Avionics in an aircraft's equipment bay stand on one removable shelf, 30 a year. From its centre, x runs aft and y sideways, in mm. Two rails carry it, with M8 bolts at x ±339, y ±360; their inner edges are 647 apart. It slides out sideways through a hatch 708 wide, and must stay under 1,030 long, as cables rise past both its ends. Units fix with pairs of M5 screws, given as x, x at y: −200, 80 at ±160; 185, 275 at ±160; 80, 240 at 370; −240, −60 at ±370; 60, 240 at −370. Together they weigh about 30 kg, and lift can press them down with 1.36 times their weight. The bay is dry.

Everything sits on one flat plate, so the units can be wired and tested on the bench and go in together. It is 3.04 mm 6061-T6, laser-cut with all its holes in one pass.

The width of 704 mm leaves 2 mm a side in the hatch and still covers both rails. The length is 1,000 mm.

Worst load is 30 × 9.81 × 1.36 = 400 N over a 647 mm span. With the central slot taken off the width, that gives about 23 MPa, so strength is ample. Stiffness is the weak side: a bare plate would sag by nearly 10 mm. The screwed-down cases stiffen it, and the real sag has to be measured.

The slot, 560 × 90 mm between the two rows of boxes, removes 0.4 kg. Holes are 9 mm for M8 and 5.5 mm for M5.

The part in CadQuery (millimetres):

```python
"""Shelf."""

import cadquery as cq

PLATE_T = 3.04
CLEARANCE = {3: 3.4, 4: 4.5, 5: 5.5, 6: 6.6, 8: 9, 10: 11, 12: 13, 16: 17, 20: 21}  # ISO 273 holes
CASE_SCREW_X = 90
PACK_W = 636
PACK_LIP = 34
PACK_BOLTS = (360, 339)
SHELF_L = 1000
SHELF_UNITS = {"Distribution box": ((320, 180, 110), ((-60, -160), (-60, 160))), "Converter": ((130, 180, 60), ((230, -160), (230, 160))),
               "Backup battery": ((200, 120, 110), ((160, 370),))}
COMPUTERS = ((-150, -370), (150, -370), (-150, 370))


def unit_screws(size):
    return [(size[0] - 40) / 2, -(size[0] - 40) / 2]


def make_shelf():
    """Flat, with z = 0 in the middle of its thickness."""
    units = [(x + u, y) for size, places in SHELF_UNITS.values() for x, y in places for u in unit_screws(size)]
    units += [(x + s * CASE_SCREW_X, y) for x, y in COMPUTERS for s in (-1, 1)]
    opening = cq.Sketch().rect(560, 90).vertices().fillet(40)
    return (
        cq.Workplane("XY")
        .box(PACK_W + 2 * PACK_LIP, SHELF_L, PLATE_T)
        .edges("|Z")
        .fillet(10)
        .faces(">Z")
        .workplane(origin=(0, 0, 0))
        .rarray(2 * PACK_BOLTS[1], 2 * PACK_BOLTS[0], 2, 2)
        .hole(CLEARANCE[8])
        .pushPoints(units)
        .hole(CLEARANCE[5])
        .placeSketch(opening)
        .cutThruAll()
    )


result = make_shelf()
```
